- Insulating body of a three-pole fuse switch, 690 V and 125 A, hung on live bars.
- Datum: front face of the middle bar; x right, y up, z outward. Bars 12 x 10 mm at y = 60, 0, -60.
- Poles at x = -33, 0, 33. Contacts stand on copper straps whose front faces lie at z = 34: upper ones from y = 31 up, lower ones from -32.5 down.
- Feed straps, 20 x 3, come from the bars behind; load straps, 25 x 3, run up to cable clamps at y = 83.5, with M5 screws reaching back to z = 14.
- Largest fuse body: 30 wide, y = ±27, up to z = 84.5.
- The fuse carrier hinges at y = -68, z = 58, with cheeks outside |x| = 50.4, and puts 550 N on each side. It may lift off only when open.
- Bar clamps, 24.9 wide, press the feed straps on the bars at (x, y) = (-33, 60), (0, 0) and (33, -60). Each reaches from 9 below its bar's middle to 18.5 above it, and is tightened from the front with a 2.5 mm key.
- Two shrouds cover the upper and the lower contacts. They lie on the body at z = 67, and their barbs catch in its side walls at y = ±45 and ±87.5, z = 54.5. The carrier's detents spring into the side walls at y = 8 to 20, z = 59 to 63.
- Room: 106.5 wide; 96 wide behind z = 12, where a bar support stands beside the body.
- At least 8 mm clearance between poles. 4,000 a year.

The body has to insulate, locate copper and carry a hinge, all round crossing conductors. That calls for one moulding, in PA6-GF30 V0 for strength and heat. Two side slides form the pins, vents and bar hooks.

The deck is stepped. Feed straps lie under its lower half and load straps on its upper half, yet both have their front at z = 34, so all contacts stand at one height. Closed wells behind the deck shield the screw tips from the feed side.

Barriers 2.5 mm thick part the poles. Between the fuses they rise as fins to z = 90 and reach y = ±32, where they have tapered to 1.5 mm, so the way round them is about 5.5 + 1.5 + 5.5 = 12.5 mm.

A skirt 95.4 mm wide goes behind the deck, with a channel for each pole, and hooks over the three bars. Ribs in it keep the bar clamps in line.

The hinge pins are 10 mm thick and stand only 3 mm out, so 550 N shears them at about 8 MPa. A flat on the front lets a slotted cheek pass at one angle only.

The model, in CadQuery:

```python
"""Switch base."""

import cadquery as cq

DRAFT = 0.5
BAR_W = 12
BAR_T = 10
BAR_PITCH = 60
PHASE_Y = (BAR_PITCH, 0, -BAR_PITCH)
BAR_PLAY = 0.2
PILOT_D = 3.4
PILOT_BOSS_D = 9
BAR_CLAMP_TIP, BAR_CLAMP_SPINE = -9, 18.5
GUIDE_T, GUIDE_PLAY, GUIDE_STOP_Y, GUIDE_STOP_Z = 2, 0.3, (-4, 14), 14.7  # ribs of the base that keep a clamp in line with its bar
SWITCH_HALF_W, SWITCH_WAIST, SWITCH_HALF_L = 52.75, 50.2, 100
POLE_PITCH = 33
POLES = (-POLE_PITCH, 0, POLE_PITCH)
BARRIERS = (-POLE_PITCH / 2, POLE_PITCH / 2)
SWITCH_WALL = 2.5
SKIRT_HALF, SKIRT_BACK, SKIRT_GAP = 47.7, -17, 0.3  # passes a bar support
SKIRT_WALL, SKIRT_BARRIER = 1.8, 1.7
BAR_HOOK_TIP, BAR_HOOK_HEEL, BAR_HOOK_ROOT = -4, 13, 18
BARRIER_STEP = 52
FIN_TOP = 90
FIN_HALF = 32
FIN_FOOT = {1: 36.5, -1: 34}
SIDE_GROOVE_Z, SIDE_GROOVE_W, SIDE_GROOVE_DEPTH = (31.5, 34.5, 37.5), 1.2, 0.5
VENTS, VENT_W, VENT_PITCH, VENT_Z = 7, 2.5, 6, (41, 55)
STRAP_W = 20
STRAP_T = 3
STRAP_Z = 31
STRAP_TOP = STRAP_Z + STRAP_T
DECK_TOP = STRAP_TOP + SWITCH_WALL
DECK_BACK = STRAP_Z - SWITCH_WALL
STRAP_RIB_Y, STRAP_RIB_T, STRAP_RIB_Z = (-74, -54, -26, 10), 1.6, 24
STRAP_SCREW_Y = (-55, -55, -67)
STRAP_THREAD = 3
KEY_HOLE = 4
SLEEVE_D = 7
SLEEVE_TOP = 45
LOAD_SCREWS = ((5.5, BAR_PITCH - 6.7), (0, BAR_PITCH + 10.5))
LOAD_PILOT_DEPTH = 12
PALM_L = 15
SADDLE_Y = 83.5
SADDLE_W = 29
SADDLE_T = 4
SADDLE_R = 2.5
SADDLE_SCREW_X = 9.25
SADDLE_THREAD, SADDLE_SCREW_L, NUT_PLATE_T = 5, 25, 5
BAY_ENDS, BAY_WALLS, BAY_SILL, BAY_FLOOR = {1: 29.5, -1: 27.1}, {1: 1.3, -1: 1.7}, 50, 35.5  # the largest NH00 body swings out to 29.4
SHROUD_Z, SHROUD_T, SHROUD_END = 67, 2, 94
SHROUD_CATCH_Y = (45, 87.5)
SHROUD_CATCH_Z = 54.5
SHROUD_CATCH_W = 6
SHROUD_SIDES = {1: SWITCH_HALF_W, -1: SWITCH_WAIST}  # of the base, under the upper and the lower shroud
RELEASE_W, RELEASE_Z = 4, 58  # way for a screwdriver to a square barb
JAW_EDGES = {1: 31, -1: 32.5}
JAW_FOOT_L = 18
JAW_PLAY = 0.2
JAW_W = 14
JAW_SCREW_Y = 9.3
JAW_SCREW_PITCH = 9.2
JAW_SCREW_HEAD_H = 3.1
CONE_WASHER_D, CONE_WASHER_T = 9, 1  # DIN 6796, M4
CARRIER_HALF = 50.5
DETENT_Y = (8, 20)
DETENT_Z = 63
DETENT_NOSE = 4
PIVOT_Y = -68
PIVOT_Z = 58
PIVOT_D = 10
PIVOT_FLAT = 3.6
CHEEK_T = 2.4
CHEEK_ROOM = (-81, -32)
ORIGIN = [(0, 0)]
AT_POLES = [(x, 0) for x in POLES]
AT_BARRIERS = [(x, 0) for x in BARRIERS]
AT_BARS = [(y, 0) for y in PHASE_Y]


def rect(x0, x1, y0, y1, r=0):
    sketch = cq.Sketch().push([((x0 + x1) / 2, (y0 + y1) / 2)]).rect(abs(x1 - x0), abs(y1 - y0)).reset()
    return sketch.vertices().fillet(r).reset() if r else sketch


def disc(d):
    return cq.Sketch().circle(d / 2)


def poly(points, r=0):
    sketch = cq.Sketch().polygon([*points, points[0]])
    return sketch.vertices().fillet(r).reset() if r else sketch


def with_mirror(points):
    """The right half of an outline, followed by its left half."""
    return [*points, *((-x, y) for x, y in reversed(points) if x)]


def row(count, pitch):
    """Places at even steps about 0."""
    return [(k - (count - 1) / 2) * pitch for k in range(count)]


def pad(sketch, start, end, at=ORIGIN, draft=DRAFT, r=0):
    """Extrudes a sketch between two heights. It narrows toward the end by its draft, and r rounds the end's edges."""
    prism = (
        cq.Workplane("XY")
        .workplane(offset=start)
        .pushPoints(at)
        .placeSketch(sketch)
        .extrude(end - start, taper=draft)
    )
    if r:
        prism = prism.faces(">Z" if end > start else "<Z").edges().fillet(r)
    return prism


def across(section, x0, x1, at=ORIGIN):
    """Extrudes a section in Y and Z along X."""
    return cq.Workplane("YZ").workplane(offset=x0).pushPoints(at).placeSketch(section).extrude(x1 - x0)


def switch_outline(inset, y0, y1):
    """Plan of the switch. Its lower part is set in at the sides, where the carrier's cheeks swing."""
    wide, narrow, step = SWITCH_HALF_W - inset, SWITCH_WAIST - inset, CHEEK_ROOM[1] + inset
    return poly(with_mirror([(narrow, y0), (narrow, step), (wide, step), (wide, y1)]), 0.6)


def beside_poles(x, y=0):
    return [(pole + s * x, y) for pole in POLES for s in (-1, 1)]


def pole_channels(half, barrier):
    """Left and right edge of each pole's room, between side walls and barriers."""
    edges = [-half, *(x + s * barrier / 2 for x in BARRIERS for s in (-1, 1)), half]
    return list(zip(edges[::2], edges[1::2]))


def side_hollows(s):
    """Throats of the bar hooks, vents, grooves, and windows for the shrouds' barbs and the detent, cored from the left (s = -1) or the right (s = 1)"""
    outside, inside = s * SWITCH_HALF_W, s * (SWITCH_HALF_W - SWITCH_WALL - 0.5)
    catch, throat = SHROUD_CATCH_W / 2 + 0.2, BAR_W / 2 + BAR_PLAY
    hollows = across(rect(-BAR_W / 2, throat, -BAR_T - BAR_PLAY, SKIRT_GAP), outside, s * (BARRIERS[1] - SWITCH_WALL), AT_BARS)
    hollows = hollows.union(across(rect(-VENT_W / 2, VENT_W / 2, *VENT_Z, 1), outside, inside, [(y, 0) for y in row(VENTS, VENT_PITCH)]))
    for end, side in SHROUD_SIDES.items():
        places = [(end * y, SHROUD_CATCH_Z) for y in SHROUD_CATCH_Y]
        hollows = hollows.union(across(rect(-catch, catch, -4, 0), outside, s * (side - SWITCH_WALL - 0.5), places))
    release = rect(-RELEASE_W / 2, RELEASE_W / 2, RELEASE_Z, SHROUD_Z)
    detent = rect(DETENT_Y[0] - 1, DETENT_Y[1] + 1, DETENT_Z - DETENT_NOSE, DETENT_Z, 0.8)
    groove = rect(CHEEK_ROOM[1] + 3, SHROUD_END - 3, 0, SIDE_GROOVE_W)
    return (
        hollows
        .union(across(release, outside, s * (SWITCH_WAIST - SWITCH_WALL - 0.5), [(-SHROUD_CATCH_Y[0], 0)]))
        .union(across(detent, outside, inside))
        .union(across(groove, outside, outside - s * SIDE_GROOVE_DEPTH, [(0, z) for z in SIDE_GROOVE_Z]))
    )


def screw_cup(wall):
    """Plan of the room for the heads of an upper jaw's screws, grown by a wall."""
    return cq.Sketch().slot(JAW_SCREW_PITCH, CONE_WASHER_D + 2 * (JAW_PLAY + wall), angle=90)


def saddle_outline(grow):
    return rect(-SADDLE_W / 2 - grow, SADDLE_W / 2 + grow, -PALM_L / 2 - grow, PALM_L / 2 + grow, SADDLE_R + grow)


wall, skirt, bay = SWITCH_WALL, SKIRT_HALF - SKIRT_WALL, (POLE_PITCH - SWITCH_WALL) / 2
saddles, wells = [(x, SADDLE_Y) for x in POLES], beside_poles(SADDLE_SCREW_X, SADDLE_Y)
load_screws, clamps = [(pole + x, y) for pole in POLES for x, y in LOAD_SCREWS], list(zip(POLES, PHASE_Y))
nut_seat, well_floor = STRAP_Z - NUT_PLATE_T - 0.3, STRAP_TOP + SADDLE_T - SADDLE_SCREW_L
barrier_end, bay_top = SHROUD_END - SHROUD_T - 0.4, BAY_ENDS[1]
steps = [(SWITCH_HALF_L - 0.1, STRAP_Z), (SWITCH_HALF_L - 0.5, BARRIER_STEP), (barrier_end, BARRIER_STEP), (barrier_end - 0.3, SHROUD_Z)]
barrier = [(s * y, z) for s, foot in FIN_FOOT.items() for y, z in [*steps, (foot, SHROUD_Z), (FIN_HALF, FIN_TOP)][::s]]
hook = [(BAR_HOOK_TIP + 1, SKIRT_BACK - 1), (BAR_HOOK_TIP, -BAR_T), (BAR_HOOK_TIP, SKIRT_GAP), (BAR_HOOK_ROOT, SKIRT_GAP), (BAR_HOOK_HEEL, SKIRT_BACK - 1)]

# They rise as fins between the fuse links, and run on past the cable saddles
barriers = pad(rect(-wall / 2, wall / 2, -SWITCH_HALF_L, SWITCH_HALF_L), STRAP_Z, FIN_TOP, AT_BARRIERS)
barriers = barriers.intersect(across(poly(barrier), -SWITCH_HALF_W, SWITCH_HALF_W))

# Side walls on a stepped deck: feed straps lie under it, load straps on it
base = (
    pad(switch_outline(0, -SHROUD_END, SHROUD_END), DECK_BACK, SHROUD_Z)
    .cut(pad(switch_outline(wall, -SWITCH_HALF_L, SWITCH_HALF_L), SHROUD_Z, DECK_TOP))
    .cut(pad(rect(wall - SWITCH_HALF_W, SWITCH_HALF_W - wall, bay_top + BAY_WALLS[1] - 0.3, SWITCH_HALF_L), SHROUD_Z, STRAP_Z))
)
for s, end in BAY_ENDS.items():
    base = base.union(pad(rect(1.5 - SWITCH_HALF_W, SWITCH_HALF_W - 1.5, s * end, s * (end + BAY_WALLS[s])), STRAP_Z, BAY_SILL))
base = base.union(barriers)

# Floors of the fuse bays, clear of the largest NH00 body
base = base.cut(pad(rect(-bay, bay, -BAY_ENDS[-1], bay_top), DECK_TOP, BAY_FLOOR, AT_POLES))

# Skirt with a channel for each pole; its walls hook behind the three bars
for end in (STRAP_Z, SKIRT_BACK):
    base = base.union(pad(rect(-SKIRT_HALF, SKIRT_HALF, -SWITCH_HALF_L, SWITCH_HALF_L, 1), DECK_BACK, end))
for x0, x1 in pole_channels(skirt, SKIRT_BARRIER):
    base = base.cut(pad(rect(x0, x1, SKIRT_WALL - SWITCH_HALF_L, SWITCH_HALF_L - SKIRT_WALL, 0.8), SKIRT_BACK, DECK_BACK))
    base = base.cut(pad(rect(x0, x1, SKIRT_WALL - SHROUD_END, bay_top - 1), SKIRT_BACK, STRAP_TOP, r=0.8))
hooks = across(poly(hook), -SKIRT_HALF, SKIRT_HALF, AT_BARS)
base = base.cut(across(rect(-SWITCH_HALF_L, SWITCH_HALF_L, SKIRT_BACK, SKIRT_GAP), -SKIRT_HALF, SKIRT_HALF).cut(hooks))

# Coring beside the skirt
for s in (-1, 1):
    base = base.cut(pad(rect(s * SKIRT_HALF, s * (SWITCH_HALF_W - wall), CHEEK_ROOM[1] + wall, bay_top - 1.5), DECK_BACK, STRAP_TOP))

# Ribs that guide the feed straps
edges = [-skirt - 0.5, *(x for x, _ in beside_poles(STRAP_W / 2 + 0.2)), skirt + 0.5]
for x0, x1 in zip(edges[::2], edges[1::2]):
    base = base.union(pad(rect(x0, x1, -STRAP_RIB_T / 2, STRAP_RIB_T / 2), STRAP_TOP, STRAP_RIB_Z, [(0, y) for y in STRAP_RIB_Y]))

# Ribs below, above and in front of each bar clamp keep it in line with its bar
ends = (BAR_CLAMP_TIP - GUIDE_PLAY - GUIDE_T / 2, BAR_CLAMP_SPINE + GUIDE_PLAY + GUIDE_T / 2)
for (pole, bar), channel, root in zip(clamps, pole_channels(skirt + 0.5, 0.5), (DECK_BACK, STRAP_TOP, STRAP_TOP)):
    for s, side in zip((-1, 1), channel):
        guide = rect(pole + s * (STRAP_W / 2 + 0.2), side, -GUIDE_T / 2, GUIDE_T / 2)
        for places, tip in ((ends, STRAP_T), (GUIDE_STOP_Y, GUIDE_STOP_Z)):
            base = base.union(pad(guide, root + 1, tip, [(0, bar + y) for y in places]))

# Bosses of the load straps; pockets for the nut plates, over closed wells for the screws
base = base.union(pad(disc(PILOT_BOSS_D), DECK_BACK, STRAP_Z - LOAD_PILOT_DEPTH - SKIRT_WALL, load_screws, r=1))
for saddle in saddles:
    base = base.union(pad(saddle_outline(2.3), DECK_BACK, nut_seat - SKIRT_WALL, [saddle]))
base = (
    base
    .union(pad(disc(PILOT_BOSS_D), nut_seat - SKIRT_WALL, well_floor - SKIRT_WALL, wells, r=1))
    .cut(pad(disc(PILOT_D), STRAP_Z, STRAP_Z - LOAD_PILOT_DEPTH, load_screws))
    .cut(pad(saddle_outline(0.35), STRAP_Z, nut_seat, saddles))
    .cut(pad(disc(SADDLE_THREAD + 0.8), nut_seat, well_floor, wells))
)

# A sleeve insulates the key of the upper bar clamp from the load strap that it passes
base = base.union(pad(disc(SLEEVE_D), STRAP_Z, SLEEVE_TOP, clamps[:1]))
base = base.cut(pad(disc(KEY_HOLE), DECK_BACK, SLEEVE_TOP, clamps[:1]))

# Closed cups part the upper jaws' screws from the feed side
cups = [(x, JAW_EDGES[1] + JAW_SCREW_Y) for x in POLES]
cup_floor = STRAP_Z - CONE_WASHER_T - JAW_SCREW_HEAD_H - 0.5
base = base.union(pad(screw_cup(SKIRT_WALL), DECK_BACK, cup_floor - SKIRT_WALL, cups, r=1))
base = base.cut(pad(screw_cup(0), STRAP_Z, cup_floor, cups))

# Ways through the deck for the lower jaws, strap screws and the key of the bar clamps
jaw_foot = rect(-JAW_W / 2 - JAW_PLAY, JAW_W / 2 + JAW_PLAY, -JAW_FOOT_L - JAW_PLAY, JAW_PLAY)
base = (
    base
    .cut(pad(jaw_foot, DECK_TOP, STRAP_TOP, [(x, -JAW_EDGES[-1]) for x in POLES], draft=0))
    .cut(pad(disc(STRAP_THREAD + 0.5), DECK_TOP, DECK_BACK, list(zip(POLES, STRAP_SCREW_Y)), draft=0))
    .cut(pad(disc(KEY_HOLE), DECK_TOP, DECK_BACK, clamps[1:], draft=0))
)

# Pivot pins, with a flat that lets the carrier off only when it is wide open
pin = (
    cq.Sketch()
    .circle(PIVOT_D / 2)
    .push([(0, (PIVOT_FLAT + PIVOT_D) / 2)])
    .rect(2 * PIVOT_D, PIVOT_D - PIVOT_FLAT, mode="s")
    .reset()
)
for s in (-1, 1):
    base = base.union(across(pin, s * (CARRIER_HALF - 1), s * (CARRIER_HALF + CHEEK_T), [(PIVOT_Y, PIVOT_Z)]))
    base = base.cut(side_hollows(s))

result = base
```
